- Returns a swinging foot of a pool cleaner to its forward stop, four times a second, in salt or chlorinated water.
- Wanted at the foot: 10 N mm on the stop, then about 2 N mm more for each degree, through 22° of fold.
- Sits round a pivot pin of up to 6.6 mm, in a hollow foot 20.6 mm wide inside.
- One end is held under a fixed 3.6 mm post, 9.6 mm from the pivot and 20° above the rearward line. The other lies in a groove of the foot, 1.8 mm wide, whose floor is 4.95 mm in front of the pivot; it runs straight down.
- Play on the pin uses up some 7° of any winding.
- The post has a pointed tip that winds the spring during assembly. It misses a leg that stands 13° or more out of place.
- 80,000 a year.

A soft, steady torque in a narrow space calls for a coil with many turns. With 1.3 mm wire, a mean radius of 4.3 mm and 8.3 turns, the rate is 185,000 × 1.3⁴ / (64 × 8.6 × 8.3) = 116 N mm per radian, or 2 a degree.

The preload is 12°. Play takes 7 of them, and the remaining 5 give the 10 N mm wanted on the stop. The program draws the spring in place, with the foot on its stop. It must be wound with 12° less: 102° past its eight turns, not 114°.

That angle needs a tolerance. Coils of eight turns commonly vary by 10° or so either way, but at 5° over, 107°, the spring gives nothing on the stop, and at 1° under, 101°, the post misses its leg. So the order holds the free angle to 102° ± 3°, which gives 4 to 16 N mm on the stop. That is closer than usual, and the maker gauges every spring. As the foot goes on, a thin blade through its open rear holds the leg down until the post is over it.

At full fold the torque is 54 N mm, and the bending stress 32 × 54 / (π × 1.3³) = 250 MPa. That is low for hard-drawn 316, which is chosen for salt and chlorine.

The coil is 7.3 mm inside, so it stays free on the pin as it winds up, and 12.9 mm wide. One leg is 10 mm long and reaches under the post. The other is 11.5 mm and lies along the groove, which spreads its push on the plastic.

The part in FreeCAD (millimetres):

```python
"""Foot spring, drawn as wound in place with the foot on its stop; free, it has 12 degrees less, held to 3 either way.
x is the pivot's axis and +y the rear. The first leg, for the post, lies level here but falls 24 degrees to the rear in place; the last lies in the foot's groove."""

import math
import FreeCAD as App
import Part
from FreeCAD import Vector

STOP_R, STOP_D, STOP_ANGLE = 9.6, 3.6, 20
FOOT_COIL = 4.3
FOOT_WIRE = 1.3
FOOT_TURNS = 8
FOOT_LEG = 11.5  # the spring's leg in the foot


def torsion_spring(radius, wire, turns, extra, legs):
    """Right-handed about +x from x = 0. The first leg comes in along -y over the top of the coil, which winds on by extra degrees past its whole turns."""
    pitch, count = wire + 0.1, turns + extra / 360
    helix = Part.makeHelix(pitch, pitch * count, radius)
    helix.rotate(Vector(0, 0, 0), Vector(1, 0, 1), 180)
    coil = helix.Edges[0]
    start, end = coil.firstVertex().Point, coil.lastVertex().Point
    angle = math.radians(extra)
    leg_end = start + Vector(0, legs[0], 0)
    first = Part.LineSegment(start, leg_end).toShape()
    last = Part.LineSegment(end, end + Vector(0, -math.cos(angle), -math.sin(angle)) * legs[1]).toShape()
    profile = Part.Wire([Part.makeCircle(wire / 2, leg_end, Vector(0, 1, 0))])
    return Part.Wire([first, coil, last]).makePipeShell([profile], True, False)


STOP_LEG = STOP_ANGLE - math.degrees(math.asin((FOOT_COIL + FOOT_WIRE / 2 + STOP_D / 2 - 0.07) / STOP_R))  # direction of the leg under the stop post
FOOT_SPRING = (FOOT_COIL, FOOT_WIRE, FOOT_TURNS, 90 - STOP_LEG, (10, FOOT_LEG))

result = torsion_spring(*FOOT_SPRING)
Part.show(result)
```
